- Takes a gearmotor's torque out through a seal to a belt pulley under water. Distances run from the motor's mounting face.
- Motor shaft: 10 mm, 22 mm long, with a flat 4.5 mm from its axis beginning at 6 mm.
- Housing: 32 mm bore up to 24 mm, then 28 mm.
- Bearing: 15 mm bore, 26 to 33 mm, pressed on from the pulley's end.
- Lip seal for a 12 mm shaft, 34 to 41 mm.
- Pulley: 12.1 mm bore, 46.6 to 68.6 mm, turned by a 4 mm cross pin at 49.6 mm and held by an M5 end screw with a washer.
- 4.3 N m at 65 rpm, 8.5 N m peak; belt pull up to 355 N at 56 mm.
- Chlorinated water with grit outside the seal.
- Quantity: 240 a year.

Outside the seal this shaft lives in pool water, so it is turned from 316. That steel is too soft for a lip with grit under it, so the 12 mm seal track is ground and hard-chromed.

The motor end is a 20 mm sleeve with a blind 10 mm bore, so no water can pass through it. Two M5 set screws, at 10 and 18 mm, press on the motor's flat. They are the joint to watch at peak torque and need testing.

Next come an 18 mm shoulder and a ground 15 mm journal. The track is smaller than the journal, so the bearing slides over the chrome without touching it. The worst bending is at the step behind the journal: 355 N × 22.6 mm on a 12 mm section gives 47 MPa.

The end tapers to 10.4 mm, and the pin hole is countersunk to 5.4 mm, so that neither cuts the lip. The shaft stops 0.2 mm inside the pulley, so the end screw clamps the pulley and not the shaft.

CAD program (FreeCAD, mm):

```python
"""Drive shaft. stock: what the grinder takes off the journal and the seal's track."""

import FreeCAD as App
import Part
from FreeCAD import Vector

SHEET = 1.9
SIDE_X = 343
LEG_X = SIDE_X - SHEET
CORE_X = 12
BRUSH_W = 23
BRUSHES = 8
RING_W = 74
CORE_L = (BRUSHES + 1) * BRUSH_W + RING_W
WHEEL_X = CORE_X + CORE_L
PIN_D = 4
RIM_W = 20
BELT_X = WHEEL_X + RIM_W + 1
PULLEY_X = BELT_X - 2
PULLEY_W = 22
CROSS_PIN_AT = 3
PIN_CHAMFER_D = 5.4
SPACER_L = 50
WALL_T = 12.7
WALL_X = LEG_X - SPACER_L - WALL_T
GEAR_SHAFT_D = 10
GEAR_SHAFT_L = 22
HEAD_FLANGE = 8
HEAD_SPIGOT = 5
MOTOR_X = WALL_X - HEAD_FLANGE - HEAD_SPIGOT
SHAFT_D = 12
BEARING_BORE = 15
BEARING_W = 7
BEARING_AT = 26
SEAL_LEAD_IN = (10.4, 2.5)
JOURNAL_D = BEARING_BORE + 0.01
COUPLING_D, COUPLING_AT, SHOULDER_D, SET_SCREW_AT = 20, 4, 18, (10, 18)
PITCHES = {3: 0.5, 4: 0.7, 5: 0.8, 6: 1, 12: 1.5, 20: 1.5}


def half_section(*corners):
    """Half the section of a turned piece, as (radius, z); a corner's third number is its chamfer."""
    points = []
    for i, (x, z, *size) in enumerate(corners):
        corner = Vector(x, 0, z)
        if not size:
            points.append(corner)
            continue
        for other in (corners[i - 1], corners[(i + 1) % len(corners)]):
            way = Vector(other[0] - x, 0, other[1] - z)
            points.append(corner + way * (size[0] / way.Length))
    return Part.Face(Part.makePolygon(points + points[:1]))


def drill_depth(d, depth):
    return depth + 2.5 * PITCHES[d]


def tapped(d, depth):
    """A blind tapped hole from z = 0 down, with the drilled hole under it."""
    down = Vector(0, 0, -1)
    thread = Part.makeCylinder(d / 2, depth, Vector(0, 0, 0), down)
    drilled = Part.makeCylinder((d - PITCHES[d]) / 2, drill_depth(d, depth), Vector(0, 0, 0), down)
    return thread.fuse(drilled).removeSplitter()


SHAFT_L = PULLEY_X + PULLEY_W - 0.2 - MOTOR_X
SHAFT_PIN_AT = PULLEY_X + CROSS_PIN_AT - MOTOR_X
END_THREAD = 10.5
stock = 0

journal, track, step = (JOURNAL_D + stock) / 2, (SHAFT_D + stock) / 2, BEARING_AT + BEARING_W + 0.5
section = half_section(
    (GEAR_SHAFT_D / 2, COUPLING_AT, 0.3), (COUPLING_D / 2, COUPLING_AT, 0.5), (COUPLING_D / 2, BEARING_AT - 1, 0.5),
    (SHOULDER_D / 2, BEARING_AT - 1), (SHOULDER_D / 2, BEARING_AT),
    (journal, BEARING_AT), (journal, step, 0.5), (track, step), (track, SHAFT_L - SEAL_LEAD_IN[1]), (SEAL_LEAD_IN[0] / 2, SHAFT_L),
    (0, SHAFT_L), (0, GEAR_SHAFT_L + 1), (GEAR_SHAFT_D / 2, GEAR_SHAFT_L + 1))
shaft = section.revolve(Vector(0, 0, 0), Vector(0, 0, 1), 360)

shaft = shaft.cut(tapped(5, END_THREAD).translated(Vector(0, 0, SHAFT_L)))
for z in SET_SCREW_AT:
    shaft = shaft.cut(Part.makeCylinder(5 / 2, COUPLING_D / 2, Vector(0, 0, z), Vector(1, 0, 0)))
shaft = shaft.cut(Part.makeCylinder(PIN_D / 2, COUPLING_D, Vector(-COUPLING_D / 2, 0, SHAFT_PIN_AT), Vector(1, 0, 0)))
for way in (1, -1):  # no edge meets the seal's lip
    tip = Vector(way * (SHAFT_D - PIN_CHAMFER_D) / 2, 0, SHAFT_PIN_AT)
    shaft = shaft.cut(Part.makeCone(0, PIN_CHAMFER_D, PIN_CHAMFER_D, tip, Vector(way, 0, 0)))

result = shaft
Part.show(result)
```
